In a small slip clutch on a motor shaft, a wave spring presses with 32 N on a friction ring. Something has to lie between them that turns with the shaft, spreads the spring's few crests into even pressure, and gives the ring a smooth face to slip on.

- Shaft: 17 mm in diameter, with two flats 15 mm apart.
- Spring: 17.4 mm inside, 24 mm outside.
- Friction ring: 17.2 mm inside, 24 mm outside, run dry.
- Torque through this face: about 0.12 N m.
- Room: 1 mm along the shaft, as a shim takes up what is left; a fixed boss stands 13.5 mm from the axis.

The clutch slips only when a brake catches the motor at speed. Three go into each robot, 15,000 a year.

The shaft's flats can drive a washer directly, so I need no key or pin. The hole is 17.1 mm round with two flats 15.1 mm apart: 0.05 mm of room on each side, enough to slide freely under the spring. At 0.12 N m the flats carry only some 15 N each, near their ends.

The outside is 24 mm, which covers the spring and the friction ring fully and stays 1.5 mm clear of the boss.

It is 0.8 mm thick, within the 1 mm allowed. Hard spring steel stays flat over the spring's crests and doesn't score when the clutch slips.

The plain outline is blanked from strip that is already hardened, so no heat treatment can warp it afterwards. Tumbling takes off the burr, which would otherwise cut the friction ring.

The part in FreeCAD (millimetres):

```python
"""Small clutch washer."""

import FreeCAD as App
import Part
from FreeCAD import Vector


class Small:
    """Sizes of the wrist joint: tail_r, the shaft's radius, and clutch_r, the washer's own."""

    # Motor, shaft and bearings
    tail_r = 8.5
    # Brake, encoders and board
    clutch_r = 12


WASHER_T = 0.8
TAIL_FLAT = 1
s = Small
r = Small.clutch_r

washer = Part.makeCylinder(r, WASHER_T)
half_w = s.tail_r - TAIL_FLAT + 0.05
bore = Part.makeCylinder(s.tail_r + 0.05, WASHER_T)
bore = bore.common(Part.makeBox(2 * half_w, 2 * r, WASHER_T, Vector(-half_w, -r, 0)))

result = washer.cut(bore)
Part.show(result)
```
